We need the threaded contact that holds an E27 lamp and returns its current, 0.26 A at 230 V. Thread to IEC 60061: pitch 3.629 mm, inside major diameter at least 26.55, minor at least 24.36.

It hangs under a flat insulating floor, which is the datum; x points to the centre contact. Two 2.5 mm rivets at y = ±8 hold it. Three things must pass down through it untouched: an 8 mm insulating collar centred at x = −8, a 6 mm lamp stop from x = −2 to 4, and the live centre contact. That contact is 5 wide, starts at x = 5, turns down at x = 14 and comes back inward from 4.1 below the floor; its arm has an eye 8.4 across at x = 8.

A card sleeve of 36.5 mm bore surrounds everything. Fully tightened, a lamp pulls this part off its rivets with about 600 N. Yearly need: 50,000.

A conducting cup with a round thread is a drawing job: C260 brass, drawn from 1.2 mm sheet. The floor keeps that thickness. The wall is ironed to 0.61 mm in two passes and the cup annealed, with the thread rolled into the wall afterwards. It measures 26.7 and 24.5 mm inside. Four turns below a plain collar make it 23 mm long, and its outside of 27.9 leaves over 4 mm to the sleeve.

The floor gets a window 10 mm wide for collar and lamp stop. It ends at x = −12.1, just past the collar, so the floor stays in one piece round that side. On the other side the centre contact reaches beyond the wall, so a notch 14 wide and 7 deep breaks through there.

Each rivet keeps 8 − 5 − 1.3 = 1.7 mm of metal toward the window. That is the weak spot: under 600 N I estimate about 300 MPa beside the rivets if the floor is as thin as the wall. Brass soft enough to draw yields at about 100 to 150 MPa, and drawing hardly hardens the floor, so a floor of 0.61 mm bends there at a third to half of that load. Bending stress falls with the square of the thickness, so 1.2 mm leaves 300 × (0.61 / 1.2)² = 78 MPa, which is below yield. Backing plates under a thin floor would also do, but they add two loose pieces to each holder. The floor thickens downward, so both rivets need 0.6 mm more grip; I ask that of the designer who chooses them. The shell needs a torque test on first samples.

The part in FreeCAD (millimetres):

```python
"""Screw shell."""

import math

import FreeCAD as App
import Part
from FreeCAD import Vector

BODY_D = 36
E27_PITCH, E27_MAJOR, E27_MINOR, E27_TURNS = 3.629, 26.7, 24.5, 4  # IEC 60061 E27 holder thread
E27_T, E27_PLAIN, E27_RUN_OUT = 0.61, 7.5, 1
FLOOR_T = 1.2  # the sheet's own thickness; only the wall is ironed to E27_T, for so thin a floor bends beside the rivets
WINDOW_X, WINDOW_W, NOTCH_W, NOTCH_H = -7.1, 10, 14, 7  # clear the insulating collar, the lamp stop and the centre contact
E27_R, E27_L = (E27_MAJOR + E27_MINOR) / 4, E27_PLAIN + E27_RUN_OUT + E27_TURNS * E27_PITCH
RIVET_R = 8
RIVET_HOLE = 2.65
NEUTRAL = 90


def open_slot(x, width):
    """Slot with its round end centred at x; it runs out past the wall on the +X side."""
    r = width / 2
    end = Part.Arc(Vector(x, r, 0), Vector(x - r, 0, 0), Vector(x, -r, 0)).toShape()
    sides = Part.makePolygon(
        [Vector(x, -r, 0), Vector(BODY_D / 2, -r, 0), Vector(BODY_D / 2, r, 0), Vector(x, r, 0)]
    )
    return Part.Face(Part.Wire([end] + sides.Edges)).extrude(Vector(0, 0, -NOTCH_H))


def shell_window():
    """Solid that is cut from the screw shell's floor and wall; it breaks through the wall on one side only."""
    return open_slot(WINDOW_X, WINDOW_W).fuse(open_slot(RIVET_R, NOTCH_W)).removeSplitter()


def rounded_cylinder(radius, z_top, fillet):
    """Cylinder from the end of the plain part up to z_top, with its top edge rounded."""
    body = Part.makeCylinder(radius, z_top + E27_PLAIN, Vector(0, 0, -E27_PLAIN))
    return body.makeFillet(fillet, [e for e in body.Edges if e.CenterOfMass.z > z_top - 0.001])


throw, half, top = (E27_MAJOR - E27_MINOR) / 4, E27_PITCH / 2, -E27_PLAIN - E27_RUN_OUT
arcs = 2 * E27_TURNS + 3

# half a turn of the wall, with the round thread rolled through it
edges = []
for k in range(arcs):
    edges.append(
        Part.Arc(
            Vector(E27_R, 0, -k * half),
            Vector(E27_R + throw * (-1) ** k, 0, -(k + 0.5) * half),
            Vector(E27_R, 0, -(k + 1) * half),
        ).toShape()
    )
edges.append(
    Part.LineSegment(
        Vector(E27_R, 0, -arcs * half), Vector(E27_R + E27_T, 0, -arcs * half)
    ).toShape()
)
for k in reversed(range(arcs)):
    edges.append(
        Part.Arc(
            Vector(E27_R + E27_T, 0, -(k + 1) * half),
            Vector(E27_R + E27_T + throw * (-1) ** k, 0, -(k + 0.5) * half),
            Vector(E27_R + E27_T, 0, -k * half),
        ).toShape()
    )
edges.append(Part.LineSegment(Vector(E27_R + E27_T, 0, 0), Vector(E27_R, 0, 0)).toShape())
profile = Part.Wire(edges)
helix = Part.makeHelix(E27_PITCH, half, E27_R)
half_turn = Part.Wire(helix).makePipeShell([profile], True, True)
if half_turn.Volume < 0:  # a sweep can come out inside out
    half_turn.reverse()

# each half is trimmed to the thread's length and gets its own half of the run-out
length = Part.makeBox(
    BODY_D, BODY_D, E27_L + top, Vector(-BODY_D / 2, -BODY_D / 2, -E27_L)
)
pieces = []
for k in range(2):
    wall = half_turn.rotated(Vector(0, 0, 0), Vector(0, 0, 1), 180 * k)
    wall = wall.translated(Vector(0, 0, top + (k + 0.5) * half)).common(length)
    wall_top = max(wall.Faces, key=lambda f: f.CenterOfMass.z)
    run_out = wall_top.extrude(Vector(-0.9 * throw, 0, E27_RUN_OUT))
    pieces += wall.Solids + [run_out]
thread = pieces[0].multiFuse(pieces[1:], 0.0005)  # swept ends meet only to the sweep's tolerance

# room inside the plain part, below the thicker floor
inside = rounded_cylinder(E27_R, -FLOOR_T, 1.3)

# plain part of the shell, with its floor
p = rounded_cylinder(E27_R + E27_T, 0, 1.9).cut(inside).cut(shell_window())
for angle in (NEUTRAL, NEUTRAL + 180):
    a = math.radians(angle)
    p = p.cut(
        Part.makeCylinder(
            RIVET_HOLE / 2,
            E27_PLAIN,
            Vector(RIVET_R * math.cos(a), RIVET_R * math.sin(a), -E27_PLAIN),
        )
    )
p = p.removeSplitter()

result = p.fuse(thread).removeSplitter()
Part.show(result)
```
